This bay under a drone holds a 0.76 kg battery that slides in by hand. x is from the bay's middle, y towards the mouth, z from the ground.

- Frame plate: underside z = 166.5; M3 screws at (−28, ±34), (14, ±62). Hull between: well 65.6 mm wide, roof z = 160, 8.6 mm holes at the screws, lead window 26 × 20 at (14, 4).
- Pack: 60 × 46 mm, underside z = 99.5, nose y = −71, flange seat y = 74; keel 3 × 3 mm below, x = 6. Must refuse it inverted.
- Two slide strips, 140 × 8 × 4 mm, x = ±14, screws y = ±50.
- Power plug: x = 12, z = 151.5, flange y = 60, screws 20.5 mm apart.
- Latch: 3 mm pin at (41, 56), z = 113–123, 10° swing, spring. Thumb screw: M3, x = 40, z = 100.
- Circuit board: M3 pillars at x = −28.5 and 22.5, y = −69 and 21, seats z = 93.
- Heat plate: left wall, 2.5 mm off; M2.5 at y = 13 and 61, z = 103 and 133.
- Load: three times battery weight.
- 100 yearly.

Nearly everything under the craft fixes to this piece, so one sintered PA12 part saves separate brackets. At 100 a year it needs no mould. It is printed on its closed end with the mouth up.

The box is 65 × 148 × 67 mm, with 2 mm walls and a 2.5 mm floor. Three times the battery's weight is only 22 N, so handling and the bosses set the walls. Four 8 mm bosses pass through the hull and bear on the frame plate, so the battery hangs from metal.

Two ledges leave 0.6 mm above the pack and flare by 3.5 mm at the mouth to guide it in. A rib in the roof stands where the keel of an inverted pack would come. A 5 mm bulkhead carries the plug, and a thin shelf keeps the power lead off the pack.

Outside are the latch's fork, its two stops and spring peg, and the thumb screw's lug. Short bosses on the left wall hold the heat plate off it.

The model, in CadQuery:

```python
"""Battery bay."""

import math
import cadquery as cq

CLEAR = {2: 2.4, 2.5: 2.9, 3: 3.4}  # ISO 273 medium
INSERT_HOLE_L = 5
PLAY = 0.3  # a side, between printed pieces
LEAD_IN = 0.5
BAY_X, BAY_W, BAY_L, BAY_Z, BAY_TOP, BAY_EDGE = -29, 65, 148, 93, 160, 1.5
MISSION_PILLARS = [(x, y) for x in (-57.5, -6.5) for y in (-69, 21)]
VIDEO_H = 44
VIDEO_Y = -13
VIDEO_Z = 96
VIDEO_GAP = 4
SINK_T = 1.5
SINK_Z = VIDEO_Z + VIDEO_H / 2
SINK_HOLES = [(y, z) for y in (26, 74) for z in (-15, 15)]  # from the transmitter's middle
BAY_WALL = 2
BAY_FLOOR = 2.5
BAY_BOSSES, BOSS_D = [(x, s * y) for x, y in ((-28, 34), (14, 62)) for s in (-1, 1)], 8  # from the bay's middle
MOUTH_Y = BAY_L / 2
RAIL_T = 4
RAIL_PITCH = 28
RAIL_HOLE_PITCH = 100
RAIL_Z = BAY_Z + BAY_FLOOR
KEEPER_X, KEEPER_RAMP, KEEPER_FLARE, SHELF_Y, SHELF_T = 27, 5, 3.5, -16, 1
KEEL_X, KEEL = 6, 3
PLUG_X = 12
PLUG_Z = 151.5
PLUG_PITCH = 7.2
PLUG_HOLE_PITCH = 20.5
BULKHEAD_Y = 60
BULKHEAD_T = 5
LEAD_WINDOW, LEAD_WINDOW_AT = (26, 20), (-15, 4)
CELLS = 6
CELL_T = 6.5
PAD_GAP = 2
CASE_WALL = 1.5
CASE_Z = RAIL_Z + RAIL_T
CASE_H = CELLS * CELL_T + 2 * (PAD_GAP + CASE_WALL)
LATCH_X, LATCH_Y, LATCH_Z, LATCH_T, LATCH_SWING = 41, 56, 113, 10, 10
LATCH_BACK = 3
LATCH_TAIL = 26
PIN_D = 3
FORK_H = 20
LUG_T = 4.6
PIN_Z = LATCH_Z + (LATCH_T - FORK_H) / 2
SPRING_ARM = 14
CATCH_X = 40
CATCH_Z = 100
EAR_D = 9
LUG_SUNK = 1.4
PLATE_Z = 166.5


def insert_holes(plane, origin, places, thread, depth=INSERT_HOLE_L):
    return cq.Workplane(plane, origin=origin).pushPoints(places).circle((thread + 1) / 2).extrude(depth)


FLOOR_INSERTS = [(x - BAY_X, y) for x, y in MISSION_PILLARS]
PLUG_INSERTS = [(s * PLUG_HOLE_PITCH / 2, 0) for s in (-1, 1)]

side, roof = BAY_W / 2, BAY_TOP - BAY_WALL
swing, latch_mid, tail_stop = math.radians(LATCH_SWING), LATCH_Z + LATCH_T / 2, LATCH_TAIL - 2

p = (
    cq.Workplane("XY", origin=(0, 0, BAY_Z))
    .box(BAY_W, BAY_L, BAY_TOP - BAY_Z, centered=(True, True, False))
    .edges("(<Z or <Y) exc (>Z or >Y)")
    .fillet(BAY_EDGE)
)
p = p.cut(
    cq.Workplane("XY", origin=(0, BAY_WALL, RAIL_Z))
    .box(BAY_W - 2 * BAY_WALL, BAY_L, roof - RAIL_Z, centered=(True, True, False))
)
p = p.edges(
    cq.selectors.BoxSelector((1 - side, MOUTH_Y - 0.1, BAY_Z + 1), (side - 1, MOUTH_Y + 0.1, BAY_TOP - 1))
).chamfer(0.8)
p = p.union(
    cq.Workplane("XY", origin=(0, 0, BAY_TOP)).pushPoints(BAY_BOSSES).circle(BOSS_D / 2).extrude(PLATE_Z - BAY_TOP)
)
p = p.edges(">Z").chamfer(LEAD_IN)
p = p.union(cq.Workplane("XY", origin=(0, 0, RAIL_Z)).pushPoints(FLOOR_INSERTS).circle(3.8).extrude(RAIL_T - 0.5))

# Two ledges, flared at the mouth, keep the pack on its rails; a shelf keeps the battery lead off it
nose, foot = BAY_WALL - MOUTH_Y, CASE_Z + CASE_H + 2 * PLAY
ledge = (
    cq.Workplane("YZ", origin=(KEEPER_X, 0, 0))
    .polyline([
        (nose, foot), (MOUTH_Y - KEEPER_RAMP, foot), (MOUTH_Y, foot + KEEPER_FLARE), (MOUTH_Y, BAY_TOP),
        (MOUTH_Y - BAY_WALL, BAY_TOP), (BULKHEAD_Y, foot + BAY_WALL), (nose, foot + BAY_WALL),
    ])
    .close()
    .extrude(side - KEEPER_X)
)
p = p.union(ledge).union(ledge.mirror("YZ"))
p = p.union(
    cq.Workplane("XY", origin=(0, SHELF_Y, foot + PLAY))
    .box(2 * KEEPER_X, BULKHEAD_Y - SHELF_Y, SHELF_T, centered=(True, False, False))
)

# The keel of a pack that is offered upside down meets this rib
p = p.union(
    cq.Workplane("XY", origin=(-KEEL_X, BULKHEAD_Y - BULKHEAD_T, foot + PLAY))
    .box(KEEL + 1, MOUTH_Y - KEEPER_RAMP - BULKHEAD_Y + BULKHEAD_T, roof - foot - PLAY, centered=(True, False, False))
)

# Bulkhead for the plug
p = p.union(
    cq.Workplane("XY", origin=(PLUG_X, BULKHEAD_Y - BULKHEAD_T, foot + PLAY))
    .box(PLUG_HOLE_PITCH + 9, BULKHEAD_T, roof - foot - PLAY, centered=(True, False, False))
)
p = p.cut(
    cq.Workplane("XZ", origin=(PLUG_X, BULKHEAD_Y, PLUG_Z)).slot2D(PLUG_PITCH + 7, 7).extrude(BULKHEAD_T)
)

# Fork, stops and spring peg of the latch, and the lug of the second catch
lug = (
    cq.Workplane("XY", origin=(LATCH_X, LATCH_Y, PIN_Z))
    .moveTo(side - LATCH_X, -4.5)
    .lineTo(0, -4.5)
    .threePointArc((4.5, 0), (0, 4.5))
    .lineTo(side - LATCH_X, 4.5)
    .close()
    .pushPoints([(0, 0)])
    .circle((PIN_D + PLAY) / 2)
    .extrude(LUG_T)
)
p = p.union(lug).union(lug.translate((0, 0, FORK_H - LUG_T)))
p = p.union(
    cq.Workplane("XY", origin=(side, LATCH_Y + 12, latch_mid))
    .box(LATCH_X + LATCH_BACK - side, 4, LATCH_T, centered=(False, True, True))
)
p = p.union(
    cq.Workplane("XY", origin=(side, LATCH_Y - tail_stop, latch_mid))
    .box(
        LATCH_X + LATCH_BACK / math.cos(swing) - tail_stop * math.tan(swing) - side, 4, LATCH_T,
        centered=(False, False, True),
    )
)
peg = cq.Solid.makeCone(1.7, 1.3, 3, cq.Vector(side, LATCH_Y - SPRING_ARM, latch_mid), cq.Vector(1, 0, 0))
p = p.union(cq.Workplane(obj=peg))
p = p.union(
    cq.Workplane("XZ", origin=(CATCH_X, MOUTH_Y, CATCH_Z))
    .moveTo(side - CATCH_X, -EAR_D / 2)
    .lineTo(0, -EAR_D / 2)
    .threePointArc((EAR_D / 2, 0), (0, EAR_D / 2))
    .lineTo(side - CATCH_X, EAR_D / 2)
    .close()
    .extrude(9)
)
p = p.cut(cq.Workplane("XZ", origin=(CATCH_X, MOUTH_Y, CATCH_Z)).circle(2.6).extrude(LUG_SUNK))

# Bosses hold the transmitter's plate off the wall
p = p.union(
    cq.Workplane("YZ", origin=(SINK_T - VIDEO_GAP - side, VIDEO_Y, SINK_Z))
    .pushPoints(SINK_HOLES)
    .circle(BOSS_D / 2 - 0.5)
    .extrude(VIDEO_GAP - SINK_T)
)
p = p.cut(
    cq.Workplane("XY", origin=(LEAD_WINDOW_AT[0] - BAY_X, LEAD_WINDOW_AT[1], roof))
    .rect(*LEAD_WINDOW)
    .extrude(BAY_WALL)
    .edges("|Z")
    .fillet(4)
)
p = p.cut(
    cq.Workplane("XY", origin=(0, 0, BAY_Z))
    .rarray(RAIL_PITCH, RAIL_HOLE_PITCH, 2, 2)
    .circle(CLEAR[3] / 2)
    .extrude(BAY_FLOOR)
)
p = p.cut(insert_holes("XY", (0, 0, PLATE_Z - INSERT_HOLE_L), BAY_BOSSES, 3))
p = p.cut(insert_holes("XY", (0, 0, BAY_Z), FLOOR_INSERTS, 3))
p = p.cut(insert_holes("XZ", (CATCH_X, MOUTH_Y - LUG_SUNK, CATCH_Z), [(0, 0)], 3, 6.5))
p = p.cut(insert_holes("XZ", (PLUG_X, BULKHEAD_Y, PLUG_Z), PLUG_INSERTS, 2.5))
p = p.cut(insert_holes("YZ", (SINK_T - VIDEO_GAP - side, VIDEO_Y, SINK_Z), SINK_HOLES, 2.5))

result = p
```
